A bronze contact leaf, 1 mm thick and 35 wide, presses on a fuse carrier's nose but gives only about half the 42 N needed. This part lies on its back and supplies the rest. It also centres the nose.

Datum: the insulator's axis and the top face of the support arm.
- The leaf's top is at height 1 on the arm. An M8 bolt clamps the stack 60 mm out; the arm ends at 76.
- It bears on the leaf 150 mm out, at height -10, where the leaf falls outwards by 12 degrees.
- The nose is 35 wide, comes from the front a little off centre, and must end within 4 mm of centre.
- A cover lies on top, 39 wide at 51 mm out and 54 at 192, with sides sloping down at 50 degrees.
- Carries no current. Outdoors. 30,000 a year.

Since it carries no current, it can be a pure spring: hard 301 stainless strip, which needs no coating in the rain. At 0.8 mm thick and 35 wide its bending stiffness is close to that of the 1 mm bronze leaf, so the two share the load about equally. The 42 N is an estimate to be measured.

It lies flat from the clamping bolt to about 98 mm out, then bends down by 18.5 degrees. The seated nose holds it up at about 12, where it meets the leaf's slope squarely. Bent only to those 12, it would add no force, and the nose would get only the leaf's half of the 42 N. So the program draws the spring free, with this bend 6.5 degrees further, and it reaches about 6 mm lower at the nose.

There the strip widens into two ears that hang down beside the nose. They flare outwards by 30 degrees, so a nose arriving off centre is led in, with about 3 mm of play to each side at the end. The ears' bends have a 3.2 mm inside radius, four thicknesses, because hard strip cracks in tighter ones. A progressive die makes it all.

The part in CadQuery (millimetres):

```python
"""Backing spring, drawn free, as it is made; under load it sits bent 6.5 degrees less. It lies on the leaf at the root, and bears on it again over the nose; an ear hangs down at each side of the nose."""

from math import cos, radians, sin, tan
import cadquery as cq

pad_w = 35
m8_hole = 9
arm_z = 304
arm_bolt_x = 60
leaf_t = 1
notch_top = 12
upper_free = 6.5  # degrees that the spring is bent further than it sits
backing_t, backing_r, backing_over = 0.8, 3.2, 11
guide_back, guide_l, guide_h, guide_flare = 3, 28, 7, 30  # the backing spring's flared ears centre the nose
hood_x0 = 51
trunnion = cq.Vector(111, 9)
lean = 18
latch = cq.Vector(-58, 253)
hinge = cq.Vector(-46.5, -11)
contact_t = 2.5
contact_r = 2
nose = cq.Vector(-33, 25)
nose_r = contact_r + contact_t


def polar(start, length, angle):
    return start + cq.Vector(length * cos(radians(angle)), length * sin(radians(angle)))


def on_tube(point):
    """A point of the carrier, in the insulator's x and z."""
    d = point - hinge
    return polar(polar(trunnion, d.x, -lean), d.y, 90 - lean)


nose_at = on_tube(latch) + nose - cq.Vector(0, arm_z)

z, bearing = leaf_t + backing_t / 2, polar(nose_at, nose_r + leaf_t + backing_t / 2, 90 - notch_top)
bend = polar(bearing, (z - bearing.y) / sin(radians(notch_top)), 180 - notch_top)
slope = notch_top + upper_free
bearing = polar(bend, (bearing - bend).Length, -slope)  # the same point of the strip, with the spring free
rear = cq.Vector(-guide_back, -pad_w / 2)
front = polar(rear, (guide_back + backing_over) / cos(radians(guide_flare)), -guide_flare)

# The strip, bent down to the nose
miter = cq.Vector(backing_t / 2 * tan(radians(slope / 2)), backing_t / 2)
top, under = bend + miter, bend - miter
end_top = polar(bearing, backing_t / 2, 90 - slope)
end_under = polar(bearing, -backing_t / 2, 90 - slope)
strip = (
    cq.Workplane("XZ")
    .polyline([
        (hood_x0, z - backing_t / 2),
        (under.x, under.y),
        (end_under.x, end_under.y),
        (end_top.x, end_top.y),
        (top.x, top.y),
        (hood_x0, z + backing_t / 2),
    ])
    .close()
    .extrude(pad_w / 2, both=True)
)
strip = strip.edges("|Y").edges(cq.selectors.NearestToPointSelector((top.x, 0, top.y))).fillet(backing_r + backing_t)
strip = strip.edges("|Y").edges(cq.selectors.NearestToPointSelector((under.x, 0, under.y))).fillet(backing_r)
strip = strip.edges("|Z").fillet(2)

# An ear and its bend, with x along the sheet's edge, y outward and z down
ear = (
    cq.Workplane("XZ", origin=(0, backing_r, backing_r))
    .rect(guide_l, guide_h, centered=False)
    .extrude(-backing_t)
    .edges("|Y and >X and <Z").fillet(2)
    .edges("|Y and >X and >Z").fillet(4)
    .edges("|Y and <X and >Z").fillet(2)
)
flange = (
    cq.Workplane("XZ")
    .moveTo(0, -backing_t)
    .rect((front - rear).Length, backing_t, centered=False)
    .revolve(90, (0, backing_r, 0), (1, backing_r, 0))
    .union(ear)
)
edge = cq.Location(cq.Plane(origin=rear, xDir=front - rear, normal=(0, 0, -1)))
flange = cq.Workplane(obj=flange.val().moved(edge))

# The flared tip, with both ears
flared = (
    cq.Workplane("XY")
    .polyline([(rear.x, rear.y), (front.x, front.y), (front.x, -front.y), (rear.x, -rear.y)])
    .close()
    .extrude(backing_t)
    .union(flange)
    .union(flange.mirror("XZ"))
)
tip = (
    cq.Location(cq.Vector(bearing.x, 0, bearing.y))
    * cq.Location(cq.Vector(0, 0, 0), cq.Vector(0, 1, 0), slope)
    * cq.Location(cq.Vector(0, 0, -backing_t / 2))
)

bolt_hole = cq.Workplane("XY").center(arm_bolt_x, 0).circle(m8_hole / 2).extrude(leaf_t + 2 * backing_t)

result = strip.union(cq.Workplane(obj=flared.val().moved(tip))).cut(bolt_hole)
```
